Four straight struts hold up a 20.8 kg drone, each leaning 20 degrees from upright; that makes 480 a year. Measure along the strut from the skid's axis:

- 17 mm: seat in the skid's fitting, with an M3 cross bolt at 26 mm
- 138 mm: a brace is clamped on
- 284 to 320 mm: the battery tray is clamped on
- 402 mm: mouth of the socket under the hull, with an M3 cross bolt at 411 mm and the seat at 428 mm

All the fittings have round bores of 16.1 mm. Both bolts lie in the plane in which the strut leans.

Design for a landing at 3 g on one skid, which puts 306 N upright on the foot of each strut. Don't count on help from the tray. The drone lands on wet streets and grass. Stations replace bent struts themselves, so a spare should be cheap and simple.

The worst section is at the mouth of the upper socket: 306 N × sin 20° × 0.402 m = 42 N m. A tube of 16 mm with a 1 mm wall has a section modulus of 166 mm³, so bending alone makes 253 MPa.

That decides the alloy. 6061-T6 yields at about 275 MPa and would leave almost nothing; 7075-T6 has nearly twice that. A thicker wall in 6061 would also do, but would add mass to every flight.

The strut is 411 mm long and ends on both seats, so a push from the ground goes into the fittings through its ends. The bolts only keep it from pulling out or turning. Their 3.2 mm holes go through both walls, 9 mm from the lower end and 17 mm from the upper. The upper hole lies inside the socket, where the bending is already falling; its edge is still the place to watch in a drop test.

It is sawn from stock tube, drilled in a jig and anodised. There is nothing to bend or weld.

CAD program (build123d, mm):

```python
"""Strut. x runs up it from its lower end, which lies 17 mm from the skid's axis; z lies in the plane in which it leans."""

from build123d import *

STRUT_D = 16
GEAR_WALL = 1
STRUT_S0 = 17
STRUT_S1 = 428
STRUT_BOLT_HOLE = 3.2
TEE_BOLT_S = 26
LEG_BOLT_S = 411
CUT = Mode.SUBTRACT


def rod(d, start, end):
    way = Vector(end) - Vector(start)
    return Solid.make_cylinder(d / 2, way.length, Plane(start, z_dir=way))


STRUT_HOLES = [(s - STRUT_S0, (0, 0, z), STRUT_BOLT_HOLE) for s in (TEE_BOLT_S, LEG_BOLT_S) for z in (-1, 1)]
d = STRUT_D
wall = GEAR_WALL
length = STRUT_S1 - STRUT_S0
holes = STRUT_HOLES

with BuildPart() as piece:
    with BuildSketch(Plane.YZ):
        Circle(d / 2)
        Circle(d / 2 - wall, mode=CUT)
    extrude(amount=length)
    for x, way, hole in holes:
        add(rod(hole, (x, 0, 0), Vector(x, 0, 0) + Vector(way) * d), mode=CUT)

result = piece.part
```
